Please design a perforated tissue box, base and hinged lid in a single piece, 20 million a year. It carries a specimen of up to 25 x 22 x 4 mm through water, formalin, ethanol, xylene and 65 C paraffin, and must sink in all of them.

Take the base's rear end as datum. With the lid torn off by hand, the base measures 41 mm from there to its nose and 28.5 mm across, within 0.3, including any remnant. It drops into a 41.5 x 29 mm mould recess, and a clamp then presses its two ends with 60 N. The nose carries a printing face falling forward at 35 degrees, at least 25 x 6 mm.

Shut, it holds back fragments above 1.2 mm, even with a cracked hinge, and latches and unlatches at 5 to 15 N. At least 20% of the floor and lid over the specimen is open. The tool opens in one line, without slides.

Sinking rules out polypropylene, so the piece is injection moulded in acetal (1.41 g/cm³), open and flat.

Acetal breaks at about 30% stretch. The hinge is therefore 0.25 mm thick over a plain 1.65 mm land, which stretches 24% when shut. Notches set the tear line and leave a 0.9 mm stub, counted in the 41 mm.

If the hinge cracks, a claw on the lid still holds under a bar in the rear wall. At the front, a hook with 0.4 mm of overlap snaps under the ledge, outside the chamber. Its barb faces inward, so a push from inside tightens it, while lifting the corner tab tips it off. Every undercut lies in line with a window in the lid or an opening in the base, so no slides are needed.

Pores 1 mm square open about 25% of floor and lid. Walls are near 1 mm, and the nose is hollow so that the printing face does not sink. Hinge life, latch force and clamping need moulded samples.

CAD program (FreeCAD, mm):

```python
"""Cassette. Base and lid on their two straps: folded over, or flat as moulded."""

import FreeCAD as App
import Part
from FreeCAD import Vector
from math import asin, degrees, pi, radians, tan

LENGTH = 40.2
WIDTH = 28.5
HEIGHT = 5.6
WALL, CHAMBER_WALL, REAR_WALL, CORNER, EDGE, INSIDE_R, DRAFT = 1, 0.85, 1.1, 0.8, 0.3, 0.25, 1
CHAMBER_L, CHAMBER_W = 30.4, WIDTH - 2 * CHAMBER_WALL
MIDDLE, FRONT = REAR_WALL + CHAMBER_L / 2, REAR_WALL + CHAMBER_L
LEDGE_END, SLOPE = 34.3, 35
HOLLOW_L, HOLLOW_W, RIB, RIB_Y = 6.8, 26.4, 1.05, 7  # the nose is hollow and ribbed
LEAN = tan(radians(DRAFT))
PORE, ROWS, COLUMNS, CROSS_BAR, LONG_BAR, RELIEF = 1, 8, 7, 1.35, 1.25, 0.05
FLOOR_PITCH = 1.84
LID_PITCH = 1.8  # 0.04 closer than the floor's, so that the rim can be 0.8 thick instead of 0.5 to 0.6
PAD, DOME_D, DOME_H = 4.8, 2.7, 0.4
DOME_R = (DOME_D ** 2 / 4 + DOME_H ** 2) / (2 * DOME_H)
DIMPLE_D, DIMPLE_H, GATE_D = 2.4, 0.3, 1.3  # point gate under the dome
EJECTOR_D, EJECTOR_X, EJECTOR_Y, MARK_Y, MARK = 1.3, 9.4, 6.6, 7, 0.05
REAR_MARK_X, REAR_MARK_Y, TAB_MARK_X, TAB_MARK_Y, TAB_MARK_D = 0.35, 4.7, 33.7, -10.6, 3.3
OPEN = 46
HINGE_X, HINGE_W, HINGE_GAP, ROOT_W = -0.1, 21.6, 4.7, 26.3
WEB, FOLD_R, WEB_RAMP, ROOT_L = 0.25, 0.4, 0.6, 1.1  # thickness, inside radius and run-out; shut, the skin stretches 24%
MID_R, TURN = FOLD_R + WEB / 2, 180 - OPEN
LAND = pi * MID_R  # half a turn of strap when shut; part open, the same length bows wider
BOW_R = LAND / radians(TURN)
PIVOT_X = HINGE_X - (BOW_R - MID_R) * tan(radians(TURN / 2))
LID_REAR, LID_FRONT, LID_EDGE = 0.15, 34.2, 0.7
RIM_H, RIM_PLAY, RIM_GAP = 1.3, 0.15, 8
LUG_W, LUG_H, LUG_Y, LUG_TIP, LUG_RAMP, LUG_PLAY = 3, 2.1, 10.3, 0.45, 0.7, 0.1
TAB_ROOT, TAB_STEP, TAB_GRIP, TAB_END = 31.2, 35.8, 36.8, 39.7
TAB_W, TAB_NECK, TAB_TIP, TAB_R, GRIP_H = 9.4, 6.3, 4, 0.6, 0.4
SLOT_X, SLOT_L, SLOT_W, NOTCH_L = 32.7, 1.2, 5.5, 0.35
HOOK_W, HOOK_T, HOOK_PLAY, WINDOW_L, WINDOW_W = 3.9, 0.85, 0.05, 1.1, 4.4
CATCH_H, CATCH_L, NOTCH_H, HOOK_H, HOOK_TIP = 2, 0.45, 1, 3.15, 0.5  # catch, depth of the hook and its taper
BARB, BARB_LAND, LEAD_IN, LEAD_OUT = 0.45, 0.2, 35, 75  # the barb, and its faces' angles to the way in
GUSSET_W, GUSSET_H, GUSSET_T = 5.1, 1.2, 0.7  # the hook's root reaches past the ends of its window
HOOK_X, THROAT = SLOT_X + HOOK_PLAY, CATCH_H + HOOK_PLAY
CREST = THROAT + BARB / tan(radians(LEAD_OUT)) + BARB_LAND
PORT_END, PORT_L, PORT_W, CLAW_W = 2.2, 1.05, 5.3, 4.1
POCKET_L, POCKET_W = 0.6, 4.6  # the wall stays closed behind the pocket, and holds the wax to its brim
SILL_L, SILL_W = 1.9, 7.3
CLAW_PLAY, CLAW_WRAP, CLAW_H = 0.1, 45, 2.3  # claw and bar are curved about the hinge
SILL_H = HEIGHT - WALL - CLAW_H
BAR_R = REAR_WALL - PIVOT_X
CLAW_R = BAR_R + CLAW_PLAY
PRINT_FACE = App.Placement(Vector(LEDGE_END, 0, HEIGHT), App.Rotation(Vector(0, 1, 0), SLOPE))
PIVOT, BOW = Vector(PIVOT_X, 0, HEIGHT), Vector(HINGE_X, 0, HEIGHT - MID_R + BOW_R)
FOLDED = App.Placement(Vector(0, 0, 0), App.Rotation(Vector(0, 1, 0), -OPEN), PIVOT)
FLAT = App.Placement(Vector(2 * HINGE_X - LAND, 0, 2 * HEIGHT), App.Rotation(Vector(0, 1, 0), 180))


def outline(x, y, z, length, width, radius=0):
    """The wire of a level rectangle about x, y, z; with a radius, its corners are round."""
    a, b = length / 2 - radius, width / 2 - radius
    if not radius:
        return Part.makePolygon([Vector(x + i * a, y + j * b, z)
                                 for i, j in ((1, 1), (-1, 1), (-1, -1), (1, -1), (1, 1))])
    corners = [Part.makeCircle(radius, Vector(x + i * a, y + j * b, z), Vector(0, 0, 1), turn, turn + 90)
               for i, j, turn in ((1, 1, 0), (-1, 1, 90), (-1, -1, 180), (1, -1, 270))]
    edges = []
    for i, corner in enumerate(corners):
        edges += [Part.makeLine(corners[i - 1].Vertexes[-1].Point, corner.Vertexes[0].Point), corner]
    return Part.Wire(edges)


def drafted(x, y, z, length, width, height, taper=DRAFT, radius=0):
    """A block from the rectangle about x, y, z, up or (height < 0) down; it narrows on the way by the taper."""
    inset = abs(height) * tan(radians(taper))
    end_radius = radius - inset if radius else 0
    return Part.makeLoft([outline(x, y, z, length, width, radius),
                          outline(x, y, z + height, length - 2 * inset, width - 2 * inset, end_radius)], True, True)


def prism(points, width):
    """A side profile of (x, z) points, as wide as given about the middle plane."""
    wire = Part.makePolygon([Vector(x, -width / 2, z) for x, z in points + points[:1]])
    return Part.Face(wire).extrude(Vector(0, width, 0))


def edges_at(shape, z):
    """The edges whose centres are at height z."""
    return [e for e in shape.Edges if abs(e.CenterOfMass.z - z) < 1e-4]


def hinge_cylinder(radius):
    """A cylinder about the hinge's pivot, as wide as the cassette."""
    return Part.makeCylinder(radius, WIDTH, PIVOT - Vector(0, WIDTH / 2, 0), Vector(0, 1, 0))


def above_print_face(depth):
    """The space above the plane that lies this deep under the print face."""
    space = Part.makeBox(LENGTH, 2 * WIDTH, LENGTH, Vector(-LENGTH / 2, -WIDTH, -depth))
    return space.transformed(PRINT_FACE.toMatrix())


def grid(pitch):
    """The pores' rows and columns about the chamber's middle, and the grid's length and width."""
    xs, ys = ([side * ((bar + PORE) / 2 + i * pitch) for side in (-1, 1) for i in range(count)]
              for bar, count in ((CROSS_BAR, ROWS), (LONG_BAR, COLUMNS)))
    return xs, ys, 2 * max(xs) + PORE, 2 * max(ys) + PORE


def pore():
    """One pore, under the inner face at z = 0; it widens toward the chamber, which anchors the wax."""
    return drafted(0, 0, -RELIEF, PORE, PORE, -WALL)


def ejector_pads():
    """Four round seats on the centre bars of a grid whose inner face is at z = 0."""
    return Part.makeCompound([Part.makeCylinder(EJECTOR_D / 2, RELIEF + MARK, Vector(x, y, -RELIEF))
                              for x, y in ((-EJECTOR_X, 0), (EJECTOR_X, 0), (0, -EJECTOR_Y), (0, EJECTOR_Y))])


def hinge_root(side):
    """The wedge by which the straps run out into base (side -1) or lid (side 1)."""
    profile = ((0, FOLD_R), (WEB_RAMP, 0), (ROOT_L, 0), (ROOT_L, WALL), (WEB_RAMP, WALL), (0, FOLD_R + WEB))
    return prism([(HINGE_X + x, HEIGHT + side * z) for x, z in profile], ROOT_W)


def straps(flat):
    """The web from lid to base, narrowest at the notches' points; the gap that parts it in two ends on that line."""
    low, high = -BOW_R - WEB / 2, -BOW_R + WEB / 2
    halves = []
    for side in (1, -1):
        sections = []
        for out in (0, 0.25, 0.5, 0.75, 1):
            run = (1 + side * out) / 2
            if flat:
                along = App.Placement(BOW - Vector(LAND * run, 0, 0), App.Rotation())
            else:
                along = App.Placement(BOW, App.Rotation(Vector(0, 1, 0), TURN * run))
            w = (HINGE_W + (ROOT_W - HINGE_W) * out) / 2
            sections.append(Part.makePolygon([along.multVec(Vector(0, y, z)) for y, z in
                                              ((-w, low), (w, low), (w, high), (-w, high), (-w, low))]))
        halves.append(Part.makeLoft(sections, True, flat))
    gap = Part.makeBox(LENGTH, HINGE_GAP, LENGTH, Vector(-LENGTH / 2, -HINGE_GAP / 2, -LENGTH / 2))
    return halves[0].cut(gap).fuse(halves[1])


def rear_port():
    """The opening in the floor, and the pocket in the rear wall that is formed through it, up to the lock bar."""
    opening, pocket = [drafted(PORT_END - length / 2, 0, 0, length, width, height) for length, width, height in
                       ((PORT_L, PORT_W, WALL + SILL_H), (PORT_L + POCKET_L, POCKET_W, HEIGHT))]
    return opening.fuse(pocket).removeSplitter().cut(hinge_cylinder(BAR_R))


def latch_slot():
    """The slot in the ledge, and under it the groove in the front wall whose roof is the catch."""
    slot, groove = [drafted(SLOT_X - back + SLOT_L / 2, 0, HEIGHT - depth,
                            SLOT_L, SLOT_W + 2 * depth * LEAN, depth - HEIGHT, -DRAFT)
                    for depth, back in ((0, 0), (CATCH_H, CATCH_L + CATCH_H * LEAN))]
    return slot.fuse(groove).removeSplitter()


def finger(x, width, *profile):
    """A hook or lug under the lid, from its side profile about x; both flanks have draft."""
    part = prism([(x + px, HEIGHT + pz) for px, pz in profile], 2 * width)
    return part.common(drafted(0, 0, HEIGHT, 2 * LENGTH, width, -HEIGHT))


def base():
    xs, ys, grid_l, _ = grid(FLOOR_PITCH)
    pin, pads = pore(), ejector_pads()
    side_w = HOLLOW_W / 2 - RIB_Y - RIB / 2
    side_y = (HOLLOW_W - side_w) / 2
    hollow = []
    for y, width in ((-side_y, side_w), (0, 2 * RIB_Y - RIB), (side_y, side_w)):
        cell = drafted(FRONT + CHAMBER_WALL + HOLLOW_L / 2, y, HEIGHT - WALL, HOLLOW_L, width, WALL - HEIGHT, -DRAFT)
        cell = cell.cut(above_print_face(WALL))
        hollow.append(cell.makeFillet(INSIDE_R, [e for e in cell.Edges if e.CenterOfMass.z > 0.01]))

    # Body with its print face
    part = drafted(LENGTH / 2, 0, HEIGHT, LENGTH, WIDTH, -HEIGHT, DRAFT, CORNER)
    part = part.cut(above_print_face(0))
    level = [f for f in part.Faces if abs(f.normalAt(0, 0).z) > 0.5]
    part = part.makeFillet(EDGE, [e for f in level for e in f.Edges if abs(e.CenterOfMass.x - LEDGE_END) > EDGE])
    part = part.fuse(hinge_root(-1)).removeSplitter()
    part = part.cut(hollow)

    # Chamber, and the relief between the floor's long bars
    chamber = drafted(MIDDLE, 0, HEIGHT, CHAMBER_L, CHAMBER_W, WALL - HEIGHT)
    part = part.cut(chamber.makeFillet(INSIDE_R, edges_at(chamber, WALL)))
    part = part.cut([Part.makeBox(grid_l, PORE, 2 * RELIEF, Vector(MIDDLE - grid_l / 2, y - PORE / 2, WALL - RELIEF))
                     for y in ys])

    # Gate pad with its dome, dimple and gate scar
    part = part.fuse(Part.makeBox(PAD, PAD, RELIEF, Vector(MIDDLE - PAD / 2, -PAD / 2, WALL - RELIEF)))
    part = part.removeSplitter()
    dome = Part.makeSphere(DOME_R, Vector(MIDDLE, 0, WALL + DOME_H - DOME_R), Vector(0, 0, 1),
                           degrees(asin(1 - DOME_H / DOME_R)), 90, 360)
    part = part.fuse(dome)
    dimple = Part.makeCone(DIMPLE_D / 2, DIMPLE_D / 2 - DIMPLE_H, DIMPLE_H, Vector(MIDDLE, 0, 0))
    part = part.cut(dimple.cut(Part.makeCylinder(GATE_D / 2, DIMPLE_H, Vector(MIDDLE, 0, 0))))

    # Ejector pads on the floor, and ejector marks on ledge and rear wall
    part = part.fuse(pads.translated(Vector(MIDDLE, 0, WALL)))
    part = part.cut([Part.makeCylinder(EJECTOR_D / 2, 2 * MARK, Vector(x, side * y, HEIGHT - MARK))
                     for x, y in (((FRONT + LEDGE_END) / 2, MARK_Y), (REAR_MARK_X, REAR_MARK_Y))
                     for side in (-1, 1)])

    # Catch: the front wall steps forward beside the slot
    part = part.fuse(drafted(SLOT_X, 0, HEIGHT, SLOT_L, SLOT_W, -CATCH_H)).removeSplitter()
    part = part.cut(latch_slot())
    part = part.cut(drafted(FRONT, 0, HEIGHT, 2 * NOTCH_L, SLOT_W, -NOTCH_H))

    # Rear port; its sill and the claw keep the specimen in
    sill_l = SILL_L + REAR_WALL / 2
    part = part.fuse(drafted((REAR_WALL + sill_l) / 2, 0, WALL - RELIEF, sill_l, SILL_W, SILL_H + RELIEF))
    part = part.removeSplitter().cut(rear_port())

    # Pores, except in the pad and the sill
    solid = lambda x, y: max(abs(x), abs(y)) < PAD / 2 or (x == min(xs) and abs(y) < SILL_W / 2)
    return part.cut([pin.translated(Vector(MIDDLE + x, y, WALL)) for x in xs for y in ys if not solid(x, y)])


def lid():
    xs, ys, grid_l, grid_w = grid(LID_PITCH)
    pin, pads = [shape.rotated(Vector(0, 0, 0), Vector(1, 0, 0), 180) for shape in (pore(), ejector_pads())]
    near = -WIDTH / 2

    plan = [(TAB_ROOT, near), (TAB_END, near), (TAB_END, near + TAB_TIP), (TAB_STEP, near + TAB_NECK),
            (TAB_STEP, near + TAB_W), (TAB_ROOT, near + TAB_W), (TAB_ROOT, near)]
    tab = Part.Face(Part.makePolygon([Vector(x, y, HEIGHT - GRIP_H) for x, y in plan]))
    tab = tab.extrude(Vector(0, 0, GRIP_H + WALL))
    uprights = edges_at(tab, HEIGHT + (WALL - GRIP_H) / 2)
    tab = tab.makeFillet(TAB_R, [e for e in uprights if e.CenterOfMass.x > LID_FRONT])
    tab = tab.cut(Part.makeBox(LENGTH, 2 * WIDTH, WALL, Vector(TAB_GRIP - LENGTH, -WIDTH, HEIGHT - WALL)))
    tab = tab.makeFillet(EDGE, edges_at(tab, HEIGHT - GRIP_H) + edges_at(tab, HEIGHT + WALL))

    # The rim stands inside the walls and closes the seam
    rim = drafted(MIDDLE, 0, HEIGHT, CHAMBER_L - 2 * RIM_PLAY, CHAMBER_W - 2 * RIM_PLAY, -RIM_H, DRAFT, CORNER)
    rim = rim.cut(drafted(MIDDLE - grid_l / 2, 0, HEIGHT, RIM_GAP, RIM_GAP, -RIM_H, -DRAFT))
    rim = rim.makeFillet(EDGE, edges_at(rim, HEIGHT - RIM_H))
    rim = rim.cut(drafted(MIDDLE, 0, HEIGHT, grid_l, grid_w, -RIM_H, -DRAFT))

    # Two lugs lead the rim in, and keep the lid from sliding forward off its hooks
    lug_t = (CHAMBER_L - grid_l) / 2 - LUG_PLAY
    lug = finger(MIDDLE + grid_l / 2, LUG_W, (0, 0), (LUG_H * LEAN, -LUG_H), (LUG_TIP, -LUG_H),
                 (lug_t - (LUG_H - LUG_RAMP) * LEAN, LUG_RAMP - LUG_H), (lug_t, 0))
    stem = -THROAT * LEAN
    nose = stem - BARB + (HOOK_H - CREST) * tan(radians(LEAD_IN))
    hook = finger(HOOK_X, HOOK_W, (0, 0), (stem, -THROAT), (stem - BARB, BARB_LAND - CREST), (stem - BARB, -CREST),
                  (nose, -HOOK_H), (HOOK_TIP, -HOOK_H), (HOOK_T, 0))
    back = MIDDLE - grid_l / 2 - PIVOT_X
    claw = finger(PIVOT_X, CLAW_W, (0, 0), (CLAW_H / tan(radians(CLAW_WRAP)), -CLAW_H),
                  (back - CLAW_H * LEAN, -CLAW_H), (back, 0))
    claw = claw.cut(hinge_cylinder(CLAW_R))

    # Plate, the relief between its long bars, and its ejector seats
    part = Part.Face(outline((LID_REAR + LID_FRONT) / 2, 0, HEIGHT, LID_FRONT - LID_REAR, WIDTH, CORNER))
    part = part.extrude(Vector(0, 0, WALL))
    part = part.makeFillet(LID_EDGE, edges_at(part, HEIGHT + WALL))
    part = part.fuse([tab, rim, hinge_root(1)]).removeSplitter()
    part = part.cut([Part.makeBox(grid_l, PORE, 2 * RELIEF, Vector(MIDDLE - grid_l / 2, y - PORE / 2, HEIGHT - RELIEF))
                     for y in ys])
    part = part.fuse(pads.translated(Vector(MIDDLE, 0, HEIGHT)))
    part = part.cut([Part.makeCylinder(d / 2, 2 * MARK, Vector(x, y, HEIGHT - MARK)) for x, y, d in
                     (((FRONT + LID_FRONT) / 2, MARK_Y, EJECTOR_D), (TAB_MARK_X, TAB_MARK_Y, TAB_MARK_D))])

    # Windows through which the barb and the claw are formed
    part = part.cut([drafted(HOOK_X - WINDOW_L / 2, 0, HEIGHT, WINDOW_L, WINDOW_W, WALL, -DRAFT, INSIDE_R),
                     drafted(PIVOT_X, 0, HEIGHT, 2 * CLAW_R, HINGE_GAP, WALL, -DRAFT, INSIDE_R)])

    # Lugs, lock claw, and latch hook with its gussets
    gusset = Part.Face(Part.makePolygon([Vector(HOOK_X, y, HEIGHT + z) for y, z in (
        (-GUSSET_W / 2, 0), (-HOOK_W / 2, -GUSSET_H), (HOOK_W / 2, -GUSSET_H), (GUSSET_W / 2, 0), (-GUSSET_W / 2, 0))]))
    gusset = gusset.extrude(Vector(GUSSET_T, 0, 0))
    lugs = [lug.translated(Vector(0, y, 0)) for y in (-LUG_Y, LUG_Y)]
    part = part.fuse(lugs + [claw, hook, gusset]).removeSplitter()

    # Pores
    return part.cut([pin.translated(Vector(MIDDLE + x, y, HEIGHT)) for x in xs for y in ys])


flat = False

result = base().fuse([straps(flat), lid().transformed((FLAT if flat else FOLDED).toMatrix())])
Part.show(result)
```
